The runner under each leg of a 9 kg drone is held only at its middle, in a 16.2 mm bore 50 mm long, with an M3 screw across it that lies 20 degrees from level. Foam sleeves 112 mm long cover its two ends and touch the ground, and plugs made for a 16 mm tube with a wall of 1 to 2 mm close them. The aircraft's centre of mass is about 380 mm up, nearly over the middle, and it must stand on a 20 degree slope without tipping fore or aft; a hard landing brings 500 N on each runner, and 240 are needed a year.

Slope sets the length. To stand at 20 degrees with the mass 380 mm up, the runner must reach 380 x tan 20 = 138 mm each way. I make it 400 mm long, so it reaches 200 mm and tips only beyond 27 degrees.

Landing sets the wall. Each sleeve takes 250 N, centred 144 mm from the middle, which is 119 mm from the holder's face. That makes 29.8 N m. A 16 x 1 mm tube has a section modulus of 166 mm³, so it sees 179 MPa. If all 500 N comes on one end the stress is 358 MPa, still under the 500 MPa or so at which 7075-T6 yields. An ordinary 6061 tube would bend there.

The 3.2 mm hole for the cross screw is at mid-length. It runs close to level, so it cuts the tube near the plane where bending stress is lowest.

The piece is sawn from stock tube, drilled once and anodised. It weighs 53 g.

The part in CadQuery (millimetres):

```python
"""Skid."""

import cadquery as cq

TUBE_WALL = 1
SKID_D = 16
SKID_L = 400
CROSS_HOLE = 3.2


def tube(outside, inside, length):
    return cq.Workplane("XY").circle(outside / 2).circle(inside / 2).extrude(length)


cross_hole = (
    cq.Workplane("XZ", origin=(0, 0, SKID_L / 2))
    .circle(CROSS_HOLE / 2)
    .extrude(SKID_D / 2 + 1, both=True)
)

skid = tube(SKID_D, SKID_D - 2 * TUBE_WALL, SKID_L).cut(cross_hole)

result = skid
```
